We need 200 frames a year for the moving end of a column bellows on a press-loading robot. The bellows is 195 x 250 mm, with a flat cuff 7 mm wide at its outer edge that is glued to the frame's underside. The frame hangs under a 2 mm cover sheet that lies on the column's cap and has clearance holes for M4 at x ±88, y ±110 from the column's axis.

The cap, 150 x 204 mm and 20 mm thick, sticks down through the frame. Everything rides up and down 350 mm at up to 1 m/s in oily air. To reach plugs inside the column, a fitter undoes the screws from above and lets the bellows down, with no access to the underside. The bellows weighs 0.4 kg.

Nobody can hold a nut under the cover, so the frame carries the threads itself. That sets its thickness: 4 mm gives an M4 between five and six turns, where 2 mm would give fewer than three. A 6 mm screw through the 2 mm cover ends flush with the underside and doesn't reach the fabric.

The outline matches the bellows. The opening is 163 x 218 mm, which clears the cap by 6.5 to 7 mm and leaves a 16 mm rim. On that rim the threads lie just inside the glued cuff, so glue stays out of them.

DC01 sheet is laser-cut and tapped, then tumbled so no edge wears the pleats, and powder coated against the oil and damp. The four threads are plugged for the coating, as powder on their flanks would keep the screws out.

The model, in FreeCAD:

```python
"""Upper bellows frame."""

import FreeCAD as App
import Part
from FreeCAD import Vector


def corners(width, height):
    return [(x, y) for y in (-height / 2, height / 2) for x in (-width / 2, width / 2)]


THICK_SHEET = 4
BELLOWS_W = 195
BELLOWS_D = 250
PLEAT_DEPTH = 16
BELLOWS_TOP_SPOTS = corners(176, 220)


def plate(width, height, thickness, radius):
    box = Part.makeBox(width, height, thickness, Vector(-width / 2, -height / 2, 0))
    upright = [e for e in box.Edges if e.BoundBox.ZLength > thickness / 2]
    return box.makeFillet(radius, upright)


def hole(x, y, d, depth):
    return Part.makeCylinder(d / 2, depth, Vector(x, y, 0))


BELLOWS_OPENING = (BELLOWS_W - 2 * PLEAT_DEPTH, BELLOWS_D - 2 * PLEAT_DEPTH)

piece = plate(BELLOWS_W, BELLOWS_D, THICK_SHEET, 2)
piece = piece.cut(plate(*BELLOWS_OPENING, THICK_SHEET, 8))
for x, y in BELLOWS_TOP_SPOTS:
    piece = piece.cut(hole(x, y, 4, THICK_SHEET))

result = piece
Part.show(result)
```
